We need the fixed counter-face of a motor's holding brake: springs press a friction disc against it with 480 N.

Datum is the disc's front face; radii are from the shaft. The lining runs from radius 34 to 45. Three posts end level with the datum at radius 49, at 30, 150 and 270°; each is 7 mm across and takes an M4 button-head screw from the front. A toothed hub, 55 mm across, turns in the middle. Motor leads pass at 90°, in a strip 30 mm wide outside radius 47.5. Winding wires at 400 V lie 8 mm in front of the datum; plate and screw heads have to fit in that and leave 2 mm of air. The casing's bore is 112 mm.

It takes half the braking torque, 7.6 N m, and must stay flat: the disc has only 0.2 mm to run free. 6,000 a year, dry, up to 100 °C.

The room decides the thickness. Button heads take 2.2 of the 8 mm, and a plate of 3.6 leaves 2.2 to the wires.

To see whether that is stiff enough, take the ring between two posts as a built-in beam, 85 mm long, under a third of the load, and only 14.5 mm wide, as it is at the notch for the leads. It bends by 160 × 85³ / (384 × 210,000 × 56.4) = 0.022 mm. The curved ring will bend more, so this is to be measured against the 0.2 mm gap.

S235 plate is blanked, drilled in a jig for three 4.5 mm holes, and ground on both faces, since flatness is the point of the part.

The bore is 65 mm, so the lining lies fully on steel and the hub has 5 mm a side. The outside is 109. A notch 32 wide with its floor at radius 47 lets the leads by without cutting into the friction face. Left sharp, its edges would keep the burr from grinding, only 0.5 mm from leads at 400 V, which could chafe through. So a chamfer of 0.5 mm, milled after grinding, runs along the notch on both faces; it ends 1.5 mm outside the lining, and takes 1% off the ring's stiffness there, which leaves the bend at 0.022 mm.

The model, in build123d:

```python
"""Brake plate. z = 0 is its front face; the friction face, which lies on the datum, is at z = 3.6."""

import math
from build123d import *

CLEARANCE = {3: 3.4, 4: 4.5, 5: 5.5, 6: 6.6, 8: 9}  # ISO 273
BRAKE_D = 109
BRAKE_HOLE_R = 49
LEAD_NOTCH_W, LEAD_NOTCH_FLOOR, LEAD_NOTCH_R = 32, 47, 4.5
LEAD_NOTCH_BREAK = 0.5  # along the notch on both faces, after grinding, whose burr would chafe the leads
PLATE_T, PLATE_BORE = 3.6, 65
SPACER_ANGLES = (30, 150, 270)
PLATE_SCREW = 4


def polar(r, angle):
    return r * math.cos(math.radians(angle)), r * math.sin(math.radians(angle))


def brake_outline(bore):
    """A ring with the notch through which the stator's leads pass."""
    with BuildSketch() as outline:
        Circle(BRAKE_D / 2)
        Circle(bore / 2, mode=Mode.SUBTRACT)
        with Locations((0, LEAD_NOTCH_FLOOR)):
            RectangleRounded(LEAD_NOTCH_W, LEAD_NOTCH_W, LEAD_NOTCH_R, align=(Align.CENTER, Align.MIN), mode=Mode.SUBTRACT)
    return outline.sketch


with BuildPart() as plate:
    extrude(brake_outline(PLATE_BORE), amount=PLATE_T)
    with Locations(*[polar(BRAKE_HOLE_R, a) for a in SPACER_ANGLES]):
        Hole(CLEARANCE[PLATE_SCREW] / 2)
    notch = plate.edges().filter_by_position(Axis.Y, LEAD_NOTCH_FLOOR - 0.01, BRAKE_D / 2).group_by(Axis.Z)
    chamfer(notch[0] + notch[-1], LEAD_NOTCH_BREAK)

result = plate.part
```
